Chips and coolant must stay out of a gripper whose three jaws each move 4 mm outward, 60 times a minute. Datum: centre of the cylinder's front face, z forward.

- Guide to be covered: 54 mm across up to z = 2.5, then 60 mm up to z = 17.5, with ears at the jaws out to radius 34. The ears are about 20 mm wide at the tip and widen inward at 30° a side; their undersides rise from z = 4 at radius 30 to z = 5 at the tip.
- A plate and three screw heads on it reach z = 19.9; the heads are at radius 21, 32° past each jaw.
- Jaws at 0/120/240°: flanges 16 mm wide at z = 7 to 13.5 reach radius 36.5 when open. Their outer corners are bevelled by 3 mm.
- Each jaw's finger pad is 20 x 8 mm, from radius 12.5 when closed, with its top at z = 27. A groove round it, z = 22 to 24, has a waist of 17.4 x 6.8 mm.
- Fingers sit on the pads and must not touch the cover.
- Pull on an open jaw: at most 5 N.
- It is changed by hand from the front.
- 1,000 a year.

A seal that moves with three jaws and comes off by hand suggests one stretchy piece. Chloroprene stands coolant, and compression moulding needs only a top plate, a core to peel the cover from, and a split ring.

Three lobes, about 38 mm from the axis with a 1.2 mm wall, clear the open flanges. Between them the wall draws in.

Round each pad runs a fold of five legs, open toward the lobe. It is 3 mm deep with a 0.85 mm wall, so it unrolls instead of stretching. I estimate a pull of 4.4 N at full opening, to be tested. The folds pass beside the screw heads.

The rim is moulded 0.6 mm a side under the 54 mm neck. The collars' openings are 16.3 x 6.2 mm: 0.3 mm tight on three sides and 0.8 at the inner end, where the fold pulls. Buttoning one over its pad stretches it by about a quarter. The collars end at z = 24, 3 mm below the fingers.

CAD program (CadQuery, mm):

```python
"""Dust cover."""

import math
import cadquery as cq


def tan(degrees):
    return math.tan(math.radians(degrees))


EDGE = 0.3  # broken edges
JAWS = 3
BODY_D = 54
BODY_H = 36
GUIDE_D = 60
GUIDE_STEP = 2.5
PAD_R = 12.5
PAD_L = 20
PAD_W = 8
PAD_TOP = 63
PAD_PROUD = 3
WAIST_H, WAIST_DEPTH, WAIST_ROUND = 2, 0.6, 1  # groove for the cover's collar
WAIST_END = 1.3  # its depth at the pad's ends, where the travel drags on the collar
WAIST_L, WAIST_W = PAD_L - 2 * WAIST_END, PAD_W - 2 * WAIST_DEPTH
COVER_H, COVER_EDGE = 23.2, 0.8
SEAM_Z, SEAM_STEP = 22, 0.2  # the mould's seam, just under the top edge
COVER_R, LOBE_R = (33.5, 32), (38.5, 37.8)  # at the foot of the lobes, and at the seam
LOBE_HALF, LOBE_FLANK, LOBE_CORNER, LOBE_BLEND = 10.2, 30, 6.5, 8
LOBE_FOOT, LOBE_SLOPE, LOBE_EDGE = 2, 40, 1  # the lobes' undersides, and their blend into the wall
COVER_WALL, COVER_ROOF, RIM_H = 1.2, 1, 3.5
RIM_GRIP, COLLAR_GRIP = 0.6, 0.3  # rim and collars are stretched so much a side onto their seats
COLLAR_INNER_GRIP = 0.8  # more at a collar's inner end, which stays in its groove as the fold unrolls
FOLD = [(7.7, 5.9, 1.7), (18.2, 20.8, 1.3), (27.3, 7.9, 2.2)]  # half of a fold: x, y and half width at each bend
ISLAND_ROUND = (3, 0.5)  # corners of the island that a fold encloses, at its inner and outer bends
FOLD_DEPTH, FOLD_WALL, FOLD_DRAFT, FOLD_ROUND = 3, 0.85, 11, 0.5
COLLAR_TOP = PAD_TOP - PAD_PROUD - BODY_H
COLLAR = [(3, COVER_H - 0.1), (1.4, COVER_H + 0.2), (0.1, COLLAR_TOP)]  # the roof rises to each pad: distance from it, height
COLLAR_BEAD = 1


def half_section(*points):
    """An outline in (x, z): half of a round piece."""
    return cq.Workplane("XZ").polyline(points).close()


def cover_radii(z):
    """The cover's radius between the lobes and over them."""
    return [low + (high - low) * (z - LOBE_FOOT) / (SEAM_Z - LOBE_FOOT) for low, high in (COVER_R, LOBE_R)]


def cover_outline(z, inset):
    """The three-lobed outline at a height, so far inside the skin."""
    waist, tip = (r - inset for r in cover_radii(z))
    corner = math.sqrt((tip + inset) ** 2 - LOBE_HALF ** 2)
    flank = math.radians(LOBE_FLANK)
    reach = corner * math.sin(flank) + LOBE_HALF * math.cos(flank) - inset  # from the axis to a flank
    # half angles of a lobe, at its tip and at the waist
    tip_half, waist_half = (90 - LOBE_FLANK - math.degrees(math.acos(reach / r)) for r in (tip, waist))

    def point(r, degrees):
        return cq.Vector(r * math.cos(math.radians(degrees)), r * math.sin(math.radians(degrees)), z)

    edges = []
    pitch = 360 / JAWS
    for i in range(JAWS):
        a = i * pitch
        tip_end, next_tip = point(tip, a + tip_half), point(tip, a + pitch - tip_half)
        waist_start, waist_end = point(waist, a + waist_half), point(waist, a + pitch - waist_half)
        edges += [
            cq.Edge.makeThreePointArc(point(tip, a - tip_half), point(tip, a), tip_end),
            cq.Edge.makeLine(tip_end, waist_start),
            cq.Edge.makeThreePointArc(waist_start, point(waist, a + pitch / 2), waist_end),
            cq.Edge.makeLine(waist_end, next_tip),
        ]
    outline = cq.Wire.assembleEdges(edges)
    for r, blend in ((tip, LOBE_CORNER - inset), (waist, LOBE_BLEND + inset)):
        outline = outline.fillet2D(blend, [v for v in outline.Vertices() if abs(math.hypot(v.X, v.Y) - r) < 0.01])
    return outline


def cover_drum(foot, top, inset, blend=0):
    """The lobed drum between two heights; the lobes' undersides slope in to its round foot."""
    r = cover_radii(foot)[0]
    under = half_section((r - 2, foot - 2 * tan(LOBE_SLOPE)), (r + LOBE_HALF, foot - 2 * tan(LOBE_SLOPE)),
                         (r + LOBE_HALF, foot + LOBE_HALF * tan(LOBE_SLOPE))).revolve(360, (0, 0, 0), (0, 1, 0))
    drum = cq.Workplane(
        obj=cq.Solid.makeLoft([cover_outline(foot - blend, inset), cover_outline(top, inset)], True)
    ).cut(under)
    if blend:
        drum = (
            drum.faces("%CONE").edges()
            .filter(lambda e: e.BoundingBox().zmin > foot - blend / 2)
            .fillet(blend)
        )
    return drum


def fold_outline(z, wall):
    """The five legs of a fold at a height, widened by a wall."""
    grow = wall + (z - COVER_H) * tan(FOLD_DRAFT)
    bends = [(cq.Vector(x, side * y, z), half + grow) for side in (-1, 1) for x, y, half in FOLD[::side]]
    legs = []  # direction of each leg, and the normals of its left and right sides
    for (a, ra), (b, rb) in zip(bends, bends[1:]):
        along, lean = (b - a).normalized(), math.acos((ra - rb) / (b - a).Length)
        forward, across = along * math.cos(lean), cq.Vector(-along.y, along.x, 0) * math.sin(lean)
        legs.append((along, forward + across, forward - across))

    # out along the left sides, round the bends
    (start, r_start), (end, r_end) = bends[0], bends[-1]
    first, first_left, first_right = legs[0]
    last, last_left, last_right = legs[-1]
    edges = []
    corners = [start + first_right * r_start]
    for i, (along, left, right) in enumerate(legs):
        (a, ra), (b, rb) = bends[i], bends[i + 1]
        edges.append(cq.Edge.makeLine(a + left * ra, b + left * rb))
        if i + 1 < len(legs):
            _, next_left, next_right = legs[i + 1]
            edges.append(cq.Edge.makeThreePointArc(
                b + left * rb, b + (left + next_left).normalized() * rb, b + next_left * rb))
            corners.append(b + (right + next_right) * (rb / (1 + right.dot(next_right))))
    edges.append(cq.Edge.makeThreePointArc(end + last_left * r_end, end + last * r_end, end + last_right * r_end))
    corners.append(end + last_right * r_end)

    # and back around the island
    back = corners[::-1]
    edges += [cq.Edge.makeLine(p, q) for p, q in zip(back, back[1:])]
    edges.append(cq.Edge.makeThreePointArc(
        start + first_right * r_start, start - first * r_start, start + first_left * r_start))

    outline = cq.Wire.assembleEdges(edges)
    for pair, r in zip(((corners[2], corners[3]), (corners[1], corners[4])), ISLAND_ROUND):
        outline = outline.fillet2D(
            r, [v for v in outline.Vertices() if min((v.Center() - corner).Length for corner in pair) < 0.01])
    return outline


def fold(wall, top):
    """A fold's hollow, or with its wall the ridge that it makes inside the cover."""
    trough = cq.Solid.makeLoft([fold_outline(COVER_H - FOLD_DEPTH - wall, wall), fold_outline(top, wall)], True)
    return cq.Workplane(obj=trough).faces("<Z").edges().fillet(FOLD_ROUND + wall)


def pad_outline(grow, z):
    """The outline so far outside the first jaw's pad."""
    outline = (
        cq.Workplane("XY", origin=(PAD_R + PAD_L / 2, 0, z))
        .rect(PAD_L + 2 * grow, PAD_W + 2 * grow)
        .val()
    )
    return outline.fillet2D(WAIST_ROUND + grow, outline.Vertices())


def cover_skin():
    """The cover's outside, as one solid."""
    collar = cq.Workplane(obj=cq.Solid.makeLoft([pad_outline(*row) for row in COLLAR]))
    foot = half_section(
        (0, 0), (COVER_R[0], 0), (COVER_R[0], GUIDE_STEP), (COVER_R[0] - SEAM_STEP, RIM_H), (0, RIM_H)
    ).revolve(360, (0, 0, 0), (0, 1, 0))
    roof = cq.Workplane(obj=cover_outline(SEAM_Z, SEAM_STEP)).toPending().extrude(COVER_H - SEAM_Z)
    skin = (
        cover_drum(LOBE_FOOT, SEAM_Z, 0, LOBE_EDGE)
        .union(foot)
        .union(roof)
        .faces(">Z").edges().fillet(COVER_EDGE)
        .faces("<Z").edges().fillet(EDGE)
    )
    hollow = fold(0, COLLAR_TOP + EDGE)
    for i in range(JAWS):
        turn = (0, 0, 0), (0, 0, 1), i * 360 / JAWS
        skin = skin.union(collar.rotate(*turn)).cut(hollow.rotate(*turn))
    return skin


def cover_room():
    """The room inside the cover, with its four openings."""
    neck, drum = BODY_D / 2 - RIM_GRIP, GUIDE_D / 2 - RIM_GRIP
    bead = cq.Workplane(obj=pad_outline(COLLAR_BEAD, COLLAR_TOP)).toPending().extrude(-WAIST_H)
    opening = (
        cq.Workplane("XY", origin=(PAD_R + WAIST_END + COLLAR_INNER_GRIP, 0, COLLAR_TOP))
        .rect(WAIST_L - COLLAR_INNER_GRIP - COLLAR_GRIP, WAIST_W - 2 * COLLAR_GRIP, centered=(False, True))
        .extrude(-WAIST_H)
        .edges("|Z").fillet(WAIST_ROUND)
    )
    rim = half_section(
        (0, 0), (neck, 0), (neck, GUIDE_STEP), (drum, GUIDE_STEP), (drum, RIM_H), (0, RIM_H)
    ).revolve(360, (0, 0, 0), (0, 1, 0))
    room = cover_drum(RIM_H, COVER_H - COVER_ROOF, COVER_WALL).union(rim)
    ridge = fold(FOLD_WALL, COVER_H)
    for i in range(JAWS):
        turn = (0, 0, 0), (0, 0, 1), i * 360 / JAWS
        room = room.cut(ridge.rotate(*turn)).cut(bead.rotate(*turn)).union(opening.rotate(*turn))
    return room


result = cover_skin().cut(cover_room())
```
